Leads filtered air from a floor robot's dust bin to its fan, and carries the fan. Sizes in mm: x forward, y left, z above the floor.
- Bin outlet: a slot 88 wide, z 52 to 58, in a face at x −40. A 4 thick foam frame, 98 by 16, seals it.
- A flat lid with its underside at z 58.4 closes the duct. It carries the 170 g fan, whose 26 inlet is at (12, −70).
- Chassis towers: tops at z 49, for 2.9 screws, at (48, −32), (48, −80) and (−24, ±98.5).
- Roller motor: 28 across, along y from 36 to 84 at x 10, z 59.
- Floating brush deck below: its top rises to z 48.6. Wheel housings: from y ±104.
- Also carries a bin switch (two 2 holes at x −33.7, y −53.75 and −60.25) and, hanging at z 49, a contact block at x −37 to −29.5, y 49 to 61.
- Suction: 2,300 Pa.
- 100,000 a year.

Only a flat space is left between brush deck and fan, so the duct is a shallow ABS tray, open on top for its lid and at the rear toward the bin. It starts 89 mm wide and 7.8 mm high inside, about 690 mm². The bin's slot has 528 mm² and the fan inlet 531, so the duct's mouth throttles neither. Its front left edge runs diagonally to pass the roller motor.

At full suction the lid is pulled down with about 0.0068 m² × 2,300 Pa = 16 N. A rib in the middle of the stream props it near the wide end.

Four arms reach the towers. They are channels, 10 mm wide and about 9 mm high with 1.6 mm walls, which hold the fan far more stiffly than flat tabs of that thickness would.

Two small shelves beside the mouth carry the switch, on pegs, and the contact block. All of it draws upward, so the injection mould needs no slides.

The part in CadQuery (millimetres):

```python
"""Duct. It carries the fan, and stands on four towers by arms of channel section."""

from math import atan2, degrees, hypot
import cadquery as cq

THIN = 1.6
STEEP = 0.6
PLAY = 0.2
CLEAR = 3.2


def both(*spots):
    """Each spot on the left and on the right."""
    return [(x, side * y) for x, y in spots for side in (1, -1)]


MICRO_PEGS = 6.5
DUCT_LOW, DUCT_TOP, DUCT_REAR, DUCT_HALF, DUCT_SCREWS = 49, 60, -37.5, 46, [(48, -32), (48, -80)] + both((-24, 98.5))
BIN_SEAT = (-35.2, -57)  # of the switch that the bin's front presses
CONTACT_Y = 55


def outline(*points):
    """A closed outline; a third number rounds that corner."""
    corners = [p[:2] for p in points]
    sketch = cq.Sketch().polygon(corners + corners[:1])
    for p in points:
        if len(p) > 2:
            sketch = sketch.vertices(cq.selectors.NearestToPointSelector((p[0], p[1], 0))).fillet(p[2]).reset()
    return sketch


def level(z):
    return cq.Workplane("XY", origin=(0, 0, z))


def link(a, b, r, z):
    """Two circles and what lies between their tangents."""
    dx, dy = b[0] - a[0], b[1] - a[1]
    return level(z).center(a[0] + dx / 2, a[1] + dy / 2).slot2D(hypot(dx, dy) + 2 * r, 2 * r, degrees(atan2(dy, dx)))


def fence(a, b, r, z0, z1):
    """A wall that stands on z0 and thins toward z1: outer at its foot, inner at its crest."""
    outer = link(a, b, r, z0).extrude(z1 - z0, taper=STEEP)
    inner = link(a, b, r - THIN, z1).extrude(z0 - z1, taper=STEEP)
    return outer.cut(inner)


def switch_pegs(seat):
    """The spots of a microswitch's two pegs."""
    return [(seat[0] + 1.5, seat[1] - s * MICRO_PEGS / 2) for s in (1, -1)]


def duct_plan(inset, rear=DUCT_REAR):
    i = inset
    return outline(
        (rear, DUCT_HALF - i),
        (rear, i - DUCT_HALF),
        (-30 + 0.5 * i, i - DUCT_HALF),
        (-8 + 0.7 * i, -94 + i, 12),
        (36 - i, -94 + i, 16),
        (36 - i, -25 - 0.4 * i, 10),
        (-24 - 0.4 * i, DUCT_HALF - i),
    )


top, floor = DUCT_TOP - THIN, DUCT_LOW + THIN
arms = [((x, y), (30, y) if x > 0 else (x, y / 3)) for x, y in DUCT_SCREWS]

# shelves for the contact block and the bin's switch
shelf_in, shelf_out = DUCT_HALF - 1, CONTACT_Y + 9
duct = (
    level(DUCT_LOW)
    .pushPoints(both((DUCT_REAR + 5.25, (shelf_in + shelf_out) / 2)))
    .rect(9.5, shelf_out - shelf_in)
    .extrude(THIN)
)

for screw, root in arms:
    duct = duct.union(fence(screw, root, 5, DUCT_LOW, top - PLAY))
    duct = duct.union(link(screw, root, 4, DUCT_LOW).extrude(THIN))

duct = duct.union(level(DUCT_LOW).placeSketch(duct_plan(0)).extrude(top - DUCT_LOW, taper=STEEP))
duct = duct.cut(level(top).placeSketch(duct_plan(THIN, DUCT_REAR - 2)).extrude(floor - top, taper=STEEP))
duct = duct.union(level(floor).center(-17, 0).rect(22, 1.4).extrude(top - floor, taper=STEEP))
duct = duct.union(level(floor).pushPoints(switch_pegs(BIN_SEAT)).circle(1.9 / 2).extrude(3))
duct = duct.cut(level(DUCT_LOW).pushPoints(DUCT_SCREWS).circle(CLEAR / 2).extrude(top - DUCT_LOW))

result = duct
```
